A powered leg of a positioning platform hangs on this shaft. The shaft turns in a bearing block; a cross pin through its head lets the leg tilt. The leg can load it with 8.1 kN across its axis.

Take the pin's axis as datum and measure along the shaft:
- Head: a sealed needle bearing, 26 mm outside and 20 long, is pressed in across the shaft. The leg's fork has a 30 mm slot and eyes of 25 mm radius. A bronze washer with a 1.9 mm flange lies on each side, with 0.1 mm of play each.
- 58 to 65 mm: lip seal for a 36 mm shaft.
- 65 to 81 and 106 to 122 mm: angular-contact bearings, 30 mm bore, with a spacer between.
- From 122 mm: locknut M30 x 1.5, 9 mm wide.
- 135.5 mm: inside of a closed cap.

Indoor use, greased. 480 a year.

Bending decides the material. At the first bearing's shoulder, 65 mm from the pin, 8.1 kN gives 8,100 x 65 / 2,651 mm³ = 200 MPa in a 30 mm section, so the shaft is 42CrMo4. It is turned, and both bearing seats are ground to 30.01 mm for a light press fit. Between them the diameter drops to 29.6 mm, which eases the first bearing's way on. The 36 mm neck is plunge-ground where the seal runs, as turning marks would carry grease past its lip.

The inner corner of the first bearing's shoulder lies just where the shaft is bent hardest, and if it were sharp, a crack could start there. So it has a radius of 0.6 mm, which the bearing's own 1 mm corner clears.

The head is a ball of 28 mm radius with two flats 26 mm apart: the 30 mm slot less two washers and their play. The flats are milled on to 44 mm from the pin, so the thicker 36 mm neck begins clear of the fork's eyes. A cross bore of 25.98 mm grips the needle bearing and leaves 11 to 15 mm of steel at the ball's end.

A 3 mm relief ends the M30 thread, so the nut seats on the bearing. The shaft stops at 134 mm, 1.5 mm short of the cap.

The model, in CadQuery:

```python
"""Joint shaft."""

import math
import cadquery as cq

LEAD_IN = 0.5  # chamfer at both mouths of the cross bore
RING_PRESS = 0.01  # a journal over its bearing's bore: k5
FINE = 1.5  # pitch of the large fine threads
BLOCK_L = 80
BLOCK_OFFSET = 95  # from the pin to the block's middle
BLOCK_FACE = BLOCK_OFFSET - BLOCK_L / 2
JOINT_BEARING = (30, 62, 16)  # 7206
SEAL = (36, 47, 7)
LIP_T = 3
SEAL_AT = BLOCK_FACE + LIP_T
NEAR_BEARING = SEAL_AT + SEAL[2]
SPACER_L = 25
FAR_BEARING = NEAR_BEARING + JOINT_BEARING[2] + SPACER_L
JOINT_NUT_AT = FAR_BEARING + JOINT_BEARING[2]
JOINT_NUT = (30, 45, 9)  # torqued home on the solid stack by a slotted-nut socket, 58 across, and locked by its own spring ring
SHAFT_END = JOINT_NUT_AT + JOINT_NUT[2] + 2 * FINE
BALL_R, BALL_W, FLAT_END = 28, 26, 44
PIN_D = 20
NEEDLE = (PIN_D + 0.035, 26, 20)
NEEDLE_SEAT = NEEDLE[1] - 0.02

RELIEF_W, RELIEF = 3, 2.3  # thread relief: its width, and how far it lies under the thread's diameter
NECK_AT = math.sqrt(BALL_R ** 2 - (SEAL[0] / 2) ** 2)
SHAFT_JOURNAL = JOINT_BEARING[0] + RING_PRESS
SHOULDER_R = 0.6  # in the inner corner of the first bearing's shoulder; the bearing's own corner is 1
WAIST_D, WAIST = JOINT_BEARING[0] - 0.4, (FAR_BEARING - SPACER_L + 3, FAR_BEARING - 3)  # eased between the two seats
SHOULDER_CHAMFER = 1
END_CHAMFER = 1.2

# ball, journal and M30 x 1.5
shaft = (
    cq.Workplane("XZ")
    .moveTo(0, -BALL_R)
    .threePointArc((BALL_R, 0), (SEAL[0] / 2, NECK_AT))
    .lineTo(SEAL[0] / 2, NEAR_BEARING - SHOULDER_CHAMFER)
    .lineTo(SEAL[0] / 2 - SHOULDER_CHAMFER, NEAR_BEARING)
    .lineTo(SHAFT_JOURNAL / 2 + SHOULDER_R, NEAR_BEARING)
    .tangentArcPoint((-SHOULDER_R, SHOULDER_R))  # the inner corner
    .lineTo(SHAFT_JOURNAL / 2, WAIST[0])
    .lineTo(WAIST_D / 2, WAIST[0])
    .lineTo(WAIST_D / 2, WAIST[1])
    .lineTo(SHAFT_JOURNAL / 2, WAIST[1])
    .lineTo(SHAFT_JOURNAL / 2, JOINT_NUT_AT - RELIEF_W)
    .lineTo((JOINT_NUT[0] - RELIEF) / 2, JOINT_NUT_AT - RELIEF_W)
    .lineTo((JOINT_NUT[0] - RELIEF) / 2, JOINT_NUT_AT)
    .lineTo(JOINT_NUT[0] / 2, JOINT_NUT_AT)
    .lineTo(JOINT_NUT[0] / 2, SHAFT_END - END_CHAMFER)
    .lineTo(JOINT_NUT[0] / 2 - END_CHAMFER, SHAFT_END)
    .lineTo(0, SHAFT_END)
    .close()
    .revolve(360, (0, 0), (0, 1))
)

# flats on both sides of the ball
flats = (
    cq.Workplane("XY", origin=(0, 0, -BALL_R))
    .pushPoints([(0, (BALL_W + BALL_R) / 2), (0, -(BALL_W + BALL_R) / 2)])
    .box(3 * BALL_R, BALL_R, FLAT_END + BALL_R, centered=(True, True, False))
)
shaft = shaft.cut(flats)

# cross bore
shaft = shaft.cut(cq.Workplane("XZ").circle(NEEDLE_SEAT / 2).extrude(BALL_W, both=True))
shaft = (
    shaft.edges("%CIRCLE")
    .filter(lambda e: abs(e.radius() - NEEDLE_SEAT / 2) < 1e-3)
    .chamfer(LEAD_IN)
)

result = shaft
```
